This cover closes a servo motor at the rear and carries its swivel connector. Datum: the mouth, in mm, plus toward the shaft end; x points to the connector.

- Housing: outline 61 across its faces, with a channel at each corner; bore 56, widened to 57.85 for the first 2 mm. M3 threads at (±17.5, ±26). The joint is IP67.
- Encoder: 37 diameter, reaching to −21. Looped leads need about 9 mm behind it.
- Connector: 28 square base at x = 31, centred at −16.5; four M3 on a 30 circle, on its diagonals; 16 passage; seal ring 20 to 23 diameter.
- Two plug sockets inside, with footprints 13 × 10 and 13 × 6. Each has a side lug for M2.5, 5 above the floor, 8 and 6 from its centreline, 3.5 and 9.5 from its mouth. They take the push of plugs fitted by hand.
- The cover must come off with its wiring attached.
- Shop air up to 40 °C.
- 10,000 a year.

A deep shell with ribs, nests and a shaped back is a die casting; A380 is the usual alloy. The outside has 0.7° of draft, the room inside 1.5°.

The shell is 33.4 mm long with a 2.5 mm back. That puts the floor at −30.9 mm and leaves 9.9 mm behind the encoder for the leads.

A pilot ring, 55.96 mm across and 4 mm high, centres the cover and carries an O-ring of 1.2 mm cord, squeezed by 21% in the 57.85 mm seat. The four M3 screws run outside this ring, from pockets at −26.2 mm, so their holes need no seal.

The connector's seat is milled flat, 29 mm wide. Two ribs inside give its blind M3 threads enough depth. On the floor, 1 mm deep nests locate both sockets and take the plugs' push. A single 5 mm pad between them holds both lug screws, also in blind threads, so the back stays closed.

The part in CadQuery (millimetres):

```python
"""Rear cover."""

import math
import cadquery as cq


def slope(depth, angle):
    return depth * math.tan(math.radians(angle))


TAP_DRILL = {2.5: 2.05, 3: 2.5, 5: 4.2}
CLEARANCE = {2.5: 2.7, 3: 3.4}
DRILL_ANGLE = 140
DRILL_PAST = 1.3                        # full-size hole under a blind thread
CAST_STOCK = 0.4                        # left on die-cast faces that are machined
LEAD_IN = 0.4
CROWN, CROWN_R = 30.5, 120              # axis to the middle of a face; that face's radius
CHANNEL_R, RIDGE_R = 4.5, 0.6           # key channel round each mounting screw; its edges
BOLT_CIRCLE = 70
BOLT_XY = BOLT_CIRCLE / 2 * math.cos(math.radians(45))
TIE_X, TIE_Y = 17.5, 26                 # M3 screws of flange and cover
TIES = [(TIE_X, TIE_Y), (-TIE_X, TIE_Y), (-TIE_X, -TIE_Y), (TIE_X, -TIE_Y)]
REGISTER_D, REGISTER_PLAY = 56, 0.04    # in both ends of the housing
FLANGE_W = 62
POWER_SOCKET, BRAKE_SOCKET = (-2, 10, 3), (-16, 6, 2.5)
SOCKET_AT = -3
SOCKET_L = 13
NEST_DEPTH = 1
NEST_PLAY = 0.2
SOCKET_PAD_Y, SOCKET_PAD_W, SOCKET_PAD_H, SOCKET_THREAD_L = -10, 5, 5, 4.7      # each socket's lug is screwed to this pad between them
SOCKET_SCREW_SPAN = 6
SOCKET_SCREWS = [(SOCKET_AT + (SOCKET_L + side * SOCKET_SCREW_SPAN) / 2, SOCKET_PAD_Y) for side in (-1, 1)]
COVER_L, COVER_EDGE_R, COVER_DRAFT = 33.4, 0.8, 0.7
DOME_FLAT_R, DOME_R = 20, 39            # the back is flat in the middle, and falls away to the corners on this radius
LUG_END, SCALLOP_R, SCALLOP_AT = -29.4, 10, 22.2                # the ridges that carry the screws end first; the rim sweeps on behind them
BACK_ROWS = [(LUG_END, 0, RIDGE_R), (-31, 0.6, 1.8), (-32.4, 2.3, 2.2), (-33.6, 4.5, 1.8)]     # the faces curl in to the dome: z, inset, radius of the ridges
ROOM_D, ROOM_DRAFT, ROOM_R, COVER_BACK_T = 53.6, 1.5, 5, 2.5
COVER_FLOOR = COVER_BACK_T - COVER_L
SCREW_POCKET_D, SCREW_SEAT, SCREW_POCKET_DRAFT = 6.9, -26.2, 1.5
SWIVEL_AT, SEAT_X, SEAT_W = -16.5, 31, 29
WAY_D, BASE_CIRCLE_D, BASE_THREAD_L = 16, 30, 6.3
BASE_XY = BASE_CIRCLE_D / 2 * math.cos(math.radians(45))
COVER_RIB_W, COVER_RIB_X = 5, 22                                # ribs for the connector's screws
PILOT_H = 4


def turned(points):
    """A round piece, from half its section as (radius, z) corners."""
    return cq.Workplane("XZ").polyline(points).close().revolve(360, (0, 0, 0), (0, 1, 0))


def body_outline(z=0, inset=0, ridge_r=RIDGE_R):
    """Four crowned faces with a key channel at each corner."""
    crown, radius, channel = CROWN - inset, CROWN_R - inset, CHANNEL_R + inset
    wall = BOLT_XY - channel
    ridge = crown - radius + math.sqrt(radius ** 2 - wall ** 2)
    middle = BOLT_XY - channel * math.cos(math.radians(45))
    outline = cq.Workplane("XY", origin=(0, 0, z)).moveTo(ridge, -wall)
    for cos, sin in ((1, 0), (0, 1), (-1, 0), (0, -1)):
        b, c, d, m, e, f = [(x * cos - y * sin, x * sin + y * cos) for x, y in
                            [(crown, 0), (ridge, wall), (BOLT_XY, wall), (middle, middle), (wall, BOLT_XY), (wall, ridge)]]
        outline = outline.threePointArc(b, c).lineTo(*d).threePointArc(m, e).lineTo(*f)
    wire = outline.close().val()
    return wire.fillet2D(ridge_r, [v for v in wire.Vertices() if max(abs(v.X), abs(v.Y)) > ridge - 0.01])


def tapped_hole(size, length):
    """Blind thread down from z = 0, with the tap drill's run-on and point."""
    core, depth = TAP_DRILL[size] / 2, length + DRILL_PAST
    return turned([(0, 0), (size / 2, 0), (size / 2, -length), (core, -length), (core, -depth),
                   (0, -depth - slope(core, 90 - DRILL_ANGLE / 2))]).val()


REGISTER_R = (REGISTER_D - REGISTER_PLAY) / 2
COVER_PATH = [(REGISTER_R - 2 * LEAD_IN, PILOT_H + LEAD_IN), (REGISTER_R, PILOT_H - LEAD_IN), (REGISTER_R, 0), (CROWN + 6, 0)]
SEAT_PLANE = cq.Plane(origin=(SEAT_X, 0, SWIVEL_AT), xDir=(0, 0, -1), normal=(1, 0, 0))
BASE_SCREWS = [(x * BASE_XY, y * BASE_XY) for x, y in ((1, 1), (-1, 1), (-1, -1), (1, -1))]


def back_outline(z, curl, ridge_r):
    """The cover's outline behind its screws: each channel opens out in a scallop that clears the screw's head."""
    inset = slope(-z, COVER_DRAFT)
    crown, face_r, wall = CROWN - inset - curl, CROWN_R - inset, BOLT_XY - CHANNEL_R - inset
    ridge = crown - face_r + math.sqrt(face_r ** 2 - wall ** 2)
    cx, cy = SCALLOP_AT - inset, wall + SCALLOP_R
    to_x, to_y = -cx, crown - face_r - cy
    reach = math.hypot(to_x, to_y)
    lean = math.acos((reach ** 2 + SCALLOP_R ** 2 - face_r ** 2) / (2 * reach * SCALLOP_R))
    end = math.atan2(to_y, to_x) - lean
    half = (end - math.pi / 2) / 2
    sx, sy = cx + SCALLOP_R * math.cos(end), cy + SCALLOP_R * math.sin(end)
    mx, my = cx + SCALLOP_R * math.cos(half), cy + SCALLOP_R * math.sin(half)
    wire = (
        cq.Workplane("XY", origin=(0, 0, z))
        .moveTo(ridge, -wall)
        .threePointArc((crown, 0), (ridge, wall))
        .lineTo(cx, wall)
        .threePointArc((mx, my), (sx, sy))
        .threePointArc((0, crown), (-sx, sy))
        .threePointArc((-mx, my), (-cx, wall))
        .lineTo(-ridge, wall)
        .threePointArc((-crown, 0), (-ridge, -wall))
        .lineTo(-cx, -wall)
        .threePointArc((-mx, -my), (-sx, -sy))
        .threePointArc((0, -crown), (sx, -sy))
        .threePointArc((mx, -my), (cx, -wall))
        .lineTo(ridge, -wall)
        .close()
        .val()
    )
    return wire.fillet2D(ridge_r, [v for v in wire.Vertices() if abs(abs(v.X) - cx) > 0.01])


def cover_back():
    """A low dome with a rounded edge."""
    def fall(angle):
        a = math.radians(angle)
        return DOME_FLAT_R + DOME_R * math.sin(a), DOME_R * (1 - math.cos(a)) - COVER_L

    dome = (
        cq.Workplane("XZ")
        .moveTo(DOME_FLAT_R, -COVER_L)
        .threePointArc(fall(15), fall(30))
        .lineTo(0, fall(30)[1])
        .lineTo(0, -COVER_L)
        .close()
        .revolve(360, (0, 0, 0), (0, 1, 0))
    )
    back = cq.Workplane(obj=cq.Solid.makeLoft([back_outline(*row) for row in BACK_ROWS])).intersect(dome)
    rim = back.faces("%REVOLUTION").val().outerWire().Edges()
    return back.newObject(rim).fillet(COVER_EDGE_R)


def cover_casting():
    s, straight, floor = CAST_STOCK, -LUG_END, COVER_FLOOR
    inset = slope(straight, COVER_DRAFT)
    body = cq.Solid.makeLoft([body_outline(s, -slope(s, COVER_DRAFT)), body_outline(LUG_END, inset)], True)
    casting = cq.Workplane(obj=body).union(cover_back())

    # the connector's seat
    seat = (
        cq.Workplane("XY", origin=(SEAT_X + s + inset - 3, 0, s))
        .placeSketch(cq.Sketch().rect(6, SEAT_W + 2 * inset).vertices().fillet(1))
        .extrude(SWIVEL_AT - SEAT_W / 2 + 0.3 - s, taper=COVER_DRAFT)
    )
    casting = casting.union(seat)

    # the pilot ring, and the room inside it
    casting = casting.union(turned([(0, PILOT_H), (REGISTER_R + s - 0.1, PILOT_H), (REGISTER_R + s + 0.1, 0), (0, 0)]))
    room = turned([(0, PILOT_H), (ROOM_D / 2, PILOT_H),
                   (ROOM_D / 2 - slope(PILOT_H - floor, ROOM_DRAFT), floor), (0, floor)])
    casting = casting.cut(room.edges("<Z").fillet(ROOM_R))

    within = turned([(0, 0), (REGISTER_R, 0), (REGISTER_R, floor + 2), (REGISTER_R - 3, floor - 1), (0, floor - 1)])
    for y in (BASE_XY, -BASE_XY):
        rib = (
            cq.Workplane("XY", origin=(COVER_RIB_X + 5, y, -1))
            .placeSketch(cq.Sketch().rect(10, COVER_RIB_W).vertices().fillet(1.5))
            .extrude(1 - COVER_L, taper=-ROOM_DRAFT)
            .intersect(within)
        )
        casting = casting.union(rib)

    # nests that locate the two sockets and take the plugs' push
    for y, width, _ in (POWER_SOCKET, BRAKE_SOCKET):
        nest = (
            cq.Workplane("XY", origin=(SOCKET_AT + SOCKET_L / 2, y, floor - NEST_DEPTH))
            .placeSketch(cq.Sketch().rect(SOCKET_L + NEST_PLAY, width + NEST_PLAY).vertices().fillet(0.8))
            .extrude(NEST_DEPTH + 0.3, taper=-3)
        )
        casting = casting.cut(nest)

    pad = (
        cq.Workplane("XY", origin=(SOCKET_AT + SOCKET_L / 2, SOCKET_PAD_Y, floor + SOCKET_PAD_H))
        .slot2D(SOCKET_SCREW_SPAN + SOCKET_PAD_W, SOCKET_PAD_W)
        .extrude(-SOCKET_PAD_H, taper=-2)
    )
    pockets = (
        cq.Workplane("XY", origin=(0, 0, SCREW_SEAT))
        .pushPoints(TIES)
        .circle(SCREW_POCKET_D / 2)
        .extrude(LUG_END - SCREW_SEAT, taper=-SCREW_POCKET_DRAFT)
    )
    return casting.union(pad).cut(pockets)


base_thread = tapped_hole(3, BASE_THREAD_L)
socket_thread = tapped_hole(2.5, SOCKET_THREAD_L)

cover = (
    cover_casting()
    .cut(turned(COVER_PATH + [(COVER_PATH[-1][0], PILOT_H + LEAD_IN)]))
    .cut(cq.Workplane("XY").pushPoints(TIES).circle(CLEARANCE[3] / 2).extrude(COVER_L, both=True))
    .cut(cq.Workplane(SEAT_PLANE).rect(2 * COVER_L, FLANGE_W).extrude(2))
    .cut(cq.Workplane(SEAT_PLANE).circle(WAY_D / 2).extrude(COVER_RIB_X - SEAT_X - 2))
    .cut(cq.Workplane(SEAT_PLANE).pushPoints(BASE_SCREWS).eachpoint(lambda loc: base_thread.moved(loc), True))
    .cut(
        cq.Workplane("XY", origin=(0, 0, COVER_FLOOR + SOCKET_PAD_H))
        .pushPoints(SOCKET_SCREWS)
        .eachpoint(lambda loc: socket_thread.moved(loc), True)
    )
)

result = cover
```
